Please fix the outline and drilling of the circuit board for a mini quadcopter; the circuit follows later. Datum: centre of the rotor square; x forward, y left; mm.

The board lies flat on four posts at (18, 0), (-17, 0) and (0, ±18), held by 1.4 screws. Two 1.2 dowels at (2.6, ±18) locate it. Round each rotor axis at (±23, ±23) the frame reaches out to radius 19.1. The canopy's inside faces stand at y ±19.95, and its legs begin at x ±23.9.

Wired parts:
- four two-pin motor connectors, pitch 1.25 along x, pins 0.32 square, centred at (±2.9, ±13.35);
- power wires at (-14, 4.2) and (-14, 2.5), needing 0.8 holes;
- an antenna wire at (13.7, 3.9), needing a 0.6 hole.

Use as much of the area as the neighbours leave, and keep it light: the whole craft weighs 22 g. Yearly need: 300,000.

The four ducts leave a cross, so the board is a cross. I start from a rectangle of 46.1 x 39.6 mm and hollow its corners to 19.4 mm round each rotor axis, 0.3 mm clear of the frame. The nose edge keeps the same 0.3 mm to the canopy's legs, and the sides keep 0.15 mm to its inside faces. All outline corners are rounded to 1 mm.

The material is FR4, etched and routed, 0.8 mm thick to save weight; the four posts support it near the ends of its arms.

The dowels do the locating: their holes are 1.4 mm, 0.2 mm over the pins. The screw holes are 1.7 mm, so the screws only clamp. Since both dowels stand ahead of the side posts, the board can't go on with its tail forward.

The connector pins measure 0.45 mm across their corners and get 0.5 mm holes.

The part in CadQuery (millimetres):

```python
"""Flight board."""

import cadquery as cq

PITCH = 46
ARM = PITCH / 2
ROTORS = {"front left": (ARM, ARM, -1, 67), "front right": (ARM, -ARM, 1, 60),
          "rear right": (-ARM, -ARM, -1, 79), "rear left": (-ARM, ARM, 1, 57)}
POST_AT = 18
REAR_POST_AT = 17
POSTS = [(POST_AT, 0), (0, POST_AT), (-REAR_POST_AT, 0), (0, -POST_AT)]
DOWEL_X = 2.6
DOWEL_HOLE_D = 1.4
DOWELS = [(DOWEL_X, POST_AT), (DOWEL_X, -POST_AT)]
BOARD_T, BOARD_NOSE_X, BOARD_TAIL_X, BOARD_W = 0.8, 23.6, -22.5, 39.6
BOARD_HOLLOW_R, BOARD_CORNER_R, BOARD_HOLE_D = 19.4, 1, 1.7
HEADER_X, HEADER_Y, HEADER_HOLE_D = 2.9, 12.9, 0.5  # middle of each motor's socket, which hangs under the board; its pins stand 0.45 further out in y
POWER_PADS, POWER_PAD_D = [(-14, 4.2), (-14, 2.5)], 0.8  # plus, minus
ANTENNA_PAD, ANTENNA_PAD_D = (13.7, 3.9), 0.6
PICO_PITCH, PICO_PIN_Y = 1.25, 0.45  # PicoBlade 1.25, for the motors
MOTOR_PADS = [(HEADER_X * x / ARM + way * PICO_PITCH / 2, (HEADER_Y + PICO_PIN_Y) * y / ARM)
              for x, y, _, _ in ROTORS.values() for way in (1, -1)]

hollows = cq.Workplane("XY").rarray(PITCH, PITCH, 2, 2).circle(BOARD_HOLLOW_R).extrude(BOARD_T)
board = (
    cq.Workplane("XY")
    .box(BOARD_NOSE_X - BOARD_TAIL_X, BOARD_W, BOARD_T, centered=(False, True, False))
    .translate((BOARD_TAIL_X, 0, 0))
    .cut(hollows)
    .edges("|Z")
    .fillet(BOARD_CORNER_R)
)

holes = [(POSTS, BOARD_HOLE_D), (DOWELS, DOWEL_HOLE_D), (MOTOR_PADS, HEADER_HOLE_D), (POWER_PADS, POWER_PAD_D),
         ([ANTENNA_PAD], ANTENNA_PAD_D)]
for places, d in holes:
    board = board.faces(">Z").workplane(origin=(0, 0, 0)).pushPoints(places).hole(d)

result = board
```
